A right-angle gearbox drives a toothed belt. An upright part must hang it from a steel shelf and pass the belt's pull to a tension screw.

Datum: the output axis, at the gearbox's mounting face.

- Gearbox: 70 mm body, 52 mm spigot 3 mm long, four M5 threads on a 62 mm circle at 45°.
- The shelf's underside is 60 mm above the axis.
- Belt pull: 1,150 N, steady, in a plane 27 mm from the mounting face.
- The screw pushes back in the same line, on a steel block to be welded to this part. The block is 12 mm thick, 32 mm high, and lies 35 to 47 mm in front of the axis.
- The pulley's hub, 30 mm across, comes within 5.5 mm of the mounting face. Its rim, 53.4 mm across, comes within 12 mm.
- For 120 machines a year, one each.

The pulley's hub would pass through the 52 mm seat, but its rim is 12 mm from the gearbox, and the heads of the M5 screws take 5 mm of that. Less than 7 mm is left, so this has to be a thin plate. Belt and screw pull in one line beside it, which bends it between the gearbox's bolts and the block.

At 5 mm thick, the lever to the plate's middle is 24.5 mm. Through two bolt holes and the bore, about 58 mm of height is left: 1,150·24.5/(58·5²/6) = 117 MPa. The weakest place is beside the block, where the bending enters over only 32 mm: 1,150·24.5/(32·5²/6) = 211 MPa if none of it spreads. S235 yields at 235 MPa, so 5 mm holds, with about 10% to spare. A 3 mm plate would see over 600 MPa there and bend.

The outline is 95 × 100 mm. Its straight top edge meets the shelf, and its front edge stands 8 mm beyond the block to leave room for a weld. The plate is laser-cut with 5.5 mm bolt holes; only the 52 mm seat is bored, because it centres the gearbox.

The model, in CadQuery:

```python
"""Gearbox cheek. The origin is on the output axis at the gearbox's mounting face; y points down, -x to the front and z into the gearbox."""

import cadquery as cq

CLEAR = {3: 3.4, 4: 4.5, 5: 5.5, 6: 6.6, 8: 9, 10: 11, 12: 13.5, 20: 22}
ARM_H = 120
PULLEY_X = -495
THRUST_X = -542
SMALL_SPIGOT = 52
SMALL_PCD = 62
CHEEK_W = 80
THIN_PLATE = 5

half, front = CHEEK_W / 2, THRUST_X - PULLEY_X - 8

result = (
    cq.Workplane("XY")
    .moveTo(front, -ARM_H / 2)
    .rect(half - front, half + ARM_H / 2, centered=False)
    .extrude(-THIN_PLATE)
    .edges("|Z and >Y")
    .fillet(12)
    .faces(">Z")
    .workplane(origin=(0, 0, 0))
    .hole(SMALL_SPIGOT)
    .faces(">Z")
    .edges(cq.selectors.RadiusNthSelector(-1))
    .chamfer(0.5)
    .faces(">Z")
    .workplane(origin=(0, 0, 0))
    .polarArray(SMALL_PCD / 2, 45, 360, 4)
    .hole(CLEAR[5])
)
```
